A tug's towing pin is raised by a spring and pushed down by a crank. The shoe is bolted under the pin and links it to both.

Origin: the pin's axis at its lower end face; -y points to the crank.
- The pin is 30 mm across, with an M8 thread in its end.
- A roller, 19 mm across, presses down on the shoe. It covers y = -41 to -30 and moves 22.5 mm to either side.
- The crank's disc, 61 mm across, has its face at y = -42.
- A spring of 36 mm outside diameter pushes up from below.
- A fixed wall from y = -60 to -55 has an upright slot, 9 mm wide, at x = 48. The pin must not turn.
- Two 8 mm inductive switches at x = 66, faces at y = -42, must see the shoe within 3 mm. Their axes lie 5 and 50 mm below the raised pin's end face, one for each end of the travel.
- Jammed load at the roller: 530 N. Travel: 45 mm.
- 50 a year.

Four neighbours have to find the shoe at the right spot, yet all of them work on one level. So it is a flat plate, laser-cut from 10 mm S235 and zinc plated, with a 9 mm hole for the pin's screw.

The front edge lies at y = -40.5. That puts it 10 mm under the roller, 1.5 mm clear of the crank's disc and 1.5 mm from the switches, half their range. It runs out to x = -30.5 on one side, 8 mm past the roller's farthest line of contact.

On the other side it continues to x = 74 as the switches' target. The 10 mm thickness covers their 8 mm faces.

An 8 mm tongue reaches into the wall's slot and keeps the pin from turning. At x = 48 it passes outside the disc. Behind the pin, the plate covers the spring's full width. A roller jammed at the side bends it by 530 x 27 / (78 x 10² / 6) = 11 MPa.

The part in build123d (millimetres):

```python
"""Pin shoe. z = 0 is its underside; the pin's end face lies on its top, at z = 10. The roller presses on its front edge, the switches see it, and its tongue keeps the pin from turning."""

from build123d import *

PIN_Y = 300
PIN_STROKE = 45
BRIDGE = (240, 595)
THROW = PIN_STROKE / 2
SHOE_T = 10
SHOE_FRONT = -40.5
TONGUE_X = 48
TONGUE_W = 8
SENSOR_X = 66
CLEAR = {3: 3.4, 4: 4.5, 5: 5.5, 6: 6.6, 8: 9, 10: 11}  # clearance holes
X, Y, Z = (1, 0, 0), (0, 1, 0), (0, 0, 1)
LEFT, FRONT, DOWN = (-1, 0, 0), (0, -1, 0), (0, 0, -1)
TURN = {X: (0, 90, 0), LEFT: (0, -90, 0), Y: (-90, 0, 0), FRONT: (90, 0, 0), Z: (0, 0, 0), DOWN: (180, 0, 0)}
CUT = Mode.SUBTRACT


def holes(d, spots, way=Z, length=60):
    """Holes through the piece in work, each centred on its spot."""
    with Locations(*spots):
        Cylinder(d / 2, length, rotation=TURN[way], mode=CUT)


def outline(points, r=0, plane=Plane.XY):
    """A closed sketch through the points, its corners rounded."""
    with BuildSketch() as sketch:
        Polygon(*points, align=None)
        if r:
            fillet(sketch.vertices(), r)
    return plane * sketch.sketch


left, right, tip, half = TONGUE_X - TONGUE_W / 2, TONGUE_X + TONGUE_W / 2, BRIDGE[0] - PIN_Y + 0.5, THROW + 8
shape = [(-half, SHOE_FRONT), (left, SHOE_FRONT), (left, tip), (right, tip), (right, SHOE_FRONT), (SENSOR_X + 8, SHOE_FRONT), (SENSOR_X + 8, SHOE_FRONT + 15), (20, 22), (-20, 22), (-half, 0)]
with BuildPart() as shoe:
    extrude(outline(shape, 1.5), SHOE_T, dir=Z)
    holes(CLEAR[8], [(0, 0)])

result = shoe.part
```
